- Drives and carries a front wheel of a 55 kg delivery robot. 200 a year.
- Datum: the mounting face of the bearing housing; z runs outward to the wheel, in mm.
- Coupling hub: bore 12 with a 4 mm keyway, back face at z -2.1, slot floor at z -20.1. The shaft must stay out of the slot.
- Double-row bearing 15 x 35 x 15.9, from z 2.1 to 18. It is the only bearing, and the shaft must not move through it either way.
- Lip seal for a 20 mm shaft, from z 21.3 to 25.3.
- Wheel hub: bore 15, 14 long, 5 mm keyway, inner face at z 26. It must come off from outside with one tool.
- The tyre's middle is at z 28 and its radius is 100.
- Loads: 270 N upright and 216 N sideways at the ground; 8 N m of torque.
- Splash water and grit outside the seal.

All the mating faces are round and on one axis, so the shaft is turned, from C45, and zinc plated against splash water. The bearing's seat and the 20 mm land are masked from the zinc, which would spoil the press fit and soon wear off under the seal's lip. Both are plunge-ground, the land to Ra 0.2 to 0.8 µm, as the spiral that turning leaves can pump water past the lip. Outside the lip the land's bare steel would rust in the splash water, so the gap between lip and hub is packed with water-resistant grease each time the wheel is fitted.

It steps from 12 mm at the coupling to 15 at the bearing, 20 under the seal and 15 at the hub. The 20 mm land is also the shoulder for both bearing and hub. A circlip groove at z 2.1 holds the bearing's other side.

The sideways force bends the hub seat with 216 N x 0.1 m = 22 N m. With its keyseat and end thread, that section has a modulus of about 230 mm³, so the stress is near 100 MPa, under a third of C45's yield strength. But it reverses with each turn of the shaft, so fatigue decides: a notch factor of 2 at the keyseat makes it near 200 MPa, against the 250 MPa or so that machined C45 bears for good. The inside corners at z 18 and z 26 have a 0.3 mm radius, which the chamfers of bearing and hub clear. At z 18 the upright load adds 270 N x 10 mm to the bending, and 24 N m on the full section's 330 mm³ is 73 MPa. The radius raises that about 2.5 times, to near 180 MPa; a sharp corner can raise it more than 3.4 times, past the 250 MPa.

An M6 thread, 12 mm deep, takes the wheel's end screw. The hub seat is 13.7 mm long, 0.3 less than the hub, so the screw clamps the hub and not the shaft's end. The inner end stops 0.5 mm short of the coupling's slot. Keyseats for 4 and 5 mm keys carry the torque.

The model, in FreeCAD:

```python
"""Front shaft."""

import math
import FreeCAD as App
import Part
from FreeCAD import Vector

TRACK = 510  # between the middles of the left and the right tyre
HUB_Z = -2
HUB_L = 14
FIT, PRESS, LEAD = 0.03, 0.02, 0.5  # a slip fit's clearance, taken off the shaft; an N7 seat's interference; the lead-in chamfer
JOURNAL = 0.01
KEYS = {12: (4, 4, 14, 2.5, 1.8), 15: (5, 5, 12, 3, 2.3)}  # DIN 6885: width, height, length, depth in shaft and in hub
CIRCLIPS = {15: (14.3, 1, 20)}  # DIN 471: groove, thickness, free edge
CLIP_PLAY = 0.1
WHEEL_BEARING = (15, 35, 15.9)
WHEEL_SEAL = (20, 28, 4)
THREAD_L = 10
MOUNT_Y = 227  # from the robot's middle to the housing's mounting face, where z = 0
SHAFT_D, STUB_D = WHEEL_BEARING[0], 12
BEARING_END = 18
BEARING_Z = BEARING_END - WHEEL_BEARING[2]
HUB_SEAT = TRACK / 2 + HUB_Z - MOUNT_Y
MOTOR_SHAFT_L = 25
MOTOR_Y = 168
COUPLING_L = 23
JAW_L = 5
DISC_T = 3
DISC_PLAY = 0.2
DISC_Z = MOTOR_SHAFT_L + 0.5 + JAW_L + DISC_PLAY + DISC_T / 2  # from the reducer's face
COUPLING_HALF = DISC_T / 2 + DISC_PLAY + COUPLING_L
HUB_KEY_Z = HUB_SEAT + 6.4
CORNER_R = 0.3  # at both ends of the seal's land, against fatigue; the chamfers of bearing and hub clear it


def stepped(steps, lead=LEAD):
    """The (r, z) line of a row of diameters, with a lead-in on every edge that stands out."""
    points = []
    for k, (d, start, end) in enumerate(steps):
        for z, other, way in ((start, k - 1, 1), (end, k + 1, -1)):
            drop = (d - steps[other][0]) / 2 if 0 <= other < len(steps) else lead
            if drop > 0:
                points += [(d / 2 - (lead if drop > 1.2 * lead else drop), z), (d / 2, z + way * lead)][::way]
            else:
                points.append((d / 2, z))
    return [p for p, q in zip(points, [None] + points) if q is None or math.dist(p, q) > 1e-6]


def turned(outside):
    """A round piece, revolved from its half section."""
    points = [(0, outside[0][1]), *stepped(outside), (0, outside[-1][2])]
    section = Part.makePolygon([Vector(r, 0, z) for r, z in points + points[:1]])
    return Part.Face(section).revolve(Vector(0, 0, 0), Vector(0, 0, 1), 360)


def groove_at(d, face, way):
    """A circlip's groove beside the face that the clip holds: diameter, from, to."""
    return (CIRCLIPS[d][0], *sorted((face, face + way * (CIRCLIPS[d][1] + CLIP_PLAY))))


def groove_ring(d, start, end):
    base = Vector(0, 0, start)
    return Part.makeCylinder(d / 2 + 2, end - start, base).cut(Part.makeCylinder(d / 2, end - start, base))


def keyseat(d, z):
    width, height, length, depth, _ = KEYS[d]
    x = d / 2 - depth
    r = (width - PRESS) / 2  # P9
    h = length / 2 - r
    a, b = Vector(x, -r, z - h), Vector(x, -r, z + h)
    c, e = Vector(x, r, z + h), Vector(x, r, z - h)
    slot = Part.Wire([
        Part.LineSegment(a, b).toShape(),
        Part.Arc(b, Vector(x, 0, z + length / 2), c).toShape(),
        Part.LineSegment(c, e).toShape(),
        Part.Arc(e, Vector(x, 0, z - length / 2), a).toShape(),
    ])
    return Part.Face(slot).extrude(Vector(height, 0, 0))


def shaft_sizes():
    """Steps, circlip groove and keyseats of a wheel shaft."""
    shoulder = MOTOR_Y - MOUNT_Y + DISC_Z + COUPLING_HALF
    tip = shoulder - COUPLING_L + JAW_L + 0.5
    steps = [
        (STUB_D - FIT, tip, shoulder),
        (SHAFT_D - FIT, shoulder, BEARING_Z),
        (SHAFT_D + JOURNAL, BEARING_Z, BEARING_END),
        (WHEEL_SEAL[0], BEARING_END, HUB_SEAT),
        (SHAFT_D - FIT, HUB_SEAT, HUB_SEAT + HUB_L - 0.3),
    ]
    seats = [(SHAFT_D, HUB_KEY_Z), (STUB_D, (tip + shoulder) / 2)]
    return steps, groove_at(SHAFT_D, BEARING_Z, -1), seats


steps, groove, seats = shaft_sizes()
shaft = turned(steps)
corners = [
    e for e in shaft.Edges
    if isinstance(e.Curve, Part.Circle)
    and abs(e.Curve.Radius - SHAFT_D / 2) < 0.1
    and BEARING_END - 0.01 < e.Curve.Center.z < HUB_SEAT + 0.01
]
shaft = shaft.makeFillet(CORNER_R, corners)
shaft = shaft.cut(groove_ring(*groove))
for d, z in seats:
    shaft = shaft.cut(keyseat(d, z))
shaft = shaft.cut(Part.makeCylinder(6 / 2, THREAD_L + 2, Vector(0, 0, steps[-1][2] - THREAD_L - 2)))

result = shaft
Part.show(result)
```
